Three links, one per phase, join two neighbouring contactors. This one joins an outer pole of each and passes in front of the other two links. It carries 17.3 A at 400 V. Two per starter, 40,000 a year.

Zero is a terminal screw's axis on the front face of the fixed contact; y runs out of the contactor, z forwards. The second terminal is 45 mm to the right.

- Terminals: an M5 screw at 3 N m presses the link on the contact. The clamp is 6.2 mm wide inside, y −4 to 4, with 2.2 mm free before the contact. A wall stands at y −4.2. Past the clamp, a rib of the contactor's cover, y 4.2 to 5.7, reaches back to z 3.
- Case: plastic, moulded round all three links from y 11.6 to 16.6. It needs 0.8 mm of plastic beyond each edge of the link.
- The next link's front face is at z 5.5 in the case; keep 2.5 mm of plastic between.

Copper strip 1.5 mm thick, cut and bent in a progressive die, then tinned.

A spine runs between the terminals inside the plastic, its rear face at z 8, which leaves the 2.5 mm to the next link. Its width is what the case allows: 5 − 2 x 0.8 = 3.4 mm. This is the smallest section, with 17.3 A / (3.4 x 1.5 mm) = 3.4 A/mm².

Two prongs, 5 mm wide, enter the clamps. They reach 3.8 mm past the screw's axis, so the screw bears on full metal, and stop 0.4 mm before the wall. Their ends taper to 3.4 mm to find the clamp.

Between clamp and case there are 7.6 mm in which to rise 8 mm. At 45 degrees the step would take 9.6 mm with its bends. At 60 degrees, with an inner radius of 1.2 mm, it takes 6.9. So the clamp grips flat copper, and the mould closes on flat copper too. At z 3 the front face of the step is at y 6.1, 0.4 mm clear of the cover's rib.

CAD program (OpenSCAD, mm):

```openscad
// Front link. The brief's zero, the left terminal's, is at x -11.3, y 31, z 76 here.

$fn = 96;

PITCH = 45;
POLE_PITCH = 11.3;
SCREW_Y = 31;
PAD_TOP = 76;
CLAMP_L = 8;
SLAB_Y = [42.6, 47.6];
LINK_T = 1.5;
LINK_R = 1.2;
LINK_STEP = 4;
PRONG_W = 5;
JOGGLE_Y = 39;
JOGGLE_ANGLE = 60;
PRONG_Z = PAD_TOP + LINK_T / 2;
SPINE_Z = PRONG_Z + 2 * LINK_STEP;

top = SLAB_Y[1] - 0.8;
places = [-POLE_PITCH, PITCH - POLE_PITCH];
corner = 0.7;

// One side of the bent strip in (y, z), at the height d above its middle line.
function strip_side(d) =
    let (
        r = LINK_R + LINK_T / 2,
        run = (SPINE_Z - PRONG_Z) / 2 / tan(JOGGLE_ANGLE),
        reach = run + r * tan(JOGGLE_ANGLE / 2),
        low = [JOGGLE_Y - reach, PRONG_Z + r],
        high = [JOGGLE_Y + reach, SPINE_Z - r]
    )
    [
        [25, PRONG_Z + d],
        for (i = [0:20]) let (a = JOGGLE_ANGLE * i / 20)
            low + (r - d) * [sin(a), -cos(a)],
        for (i = [20:-1:0]) let (a = JOGGLE_ANGLE * i / 20)
            high + (r + d) * [-sin(a), cos(a)],
        [top + 2, SPINE_Z + d]
    ];

// Strip from x0 to x1 with the inner radius LINK_R.
module bent_strip(x0, x1) {
    lower = strip_side(-LINK_T / 2);
    upper = strip_side(LINK_T / 2);
    translate([x0, 0, 0])
        rotate([90, 0, 90])
            linear_extrude(x1 - x0)
                polygon(concat(lower, [for (i = [len(upper) - 1:-1:0]) upper[i]]));
}

// Outline of the pointed prong at place, from its right root to its left root.
function prong(place) =
    let (
        x = PRONG_W / 2,
        root = SLAB_Y[0] + 0.8,
        tip = SCREW_Y - CLAMP_L / 2 + 0.2
    )
    [
        [place + x, root], [place + x, tip + 1.5], [place + x - 0.8, tip],
        [place - x + 0.8, tip], [place - x, tip + 1.5], [place - x, root]
    ];

// The link from above, with all its inner and outer corners rounded.
module plan() {
    offset(r = corner)
        offset(r = -2 * corner)
            offset(delta = corner)
                polygon(concat(
                    prong(places[1]),
                    prong(places[0]),
                    [[places[0] - PRONG_W / 2, top], [places[1] + PRONG_W / 2, top]]
                ));
}

// Copper spine with a pointed prong for the box terminal at each of places
intersection() {
    bent_strip(places[0] - 6, places[1] + 6);
    translate([0, 0, 70])
        linear_extrude(20)
            plan();
}
```
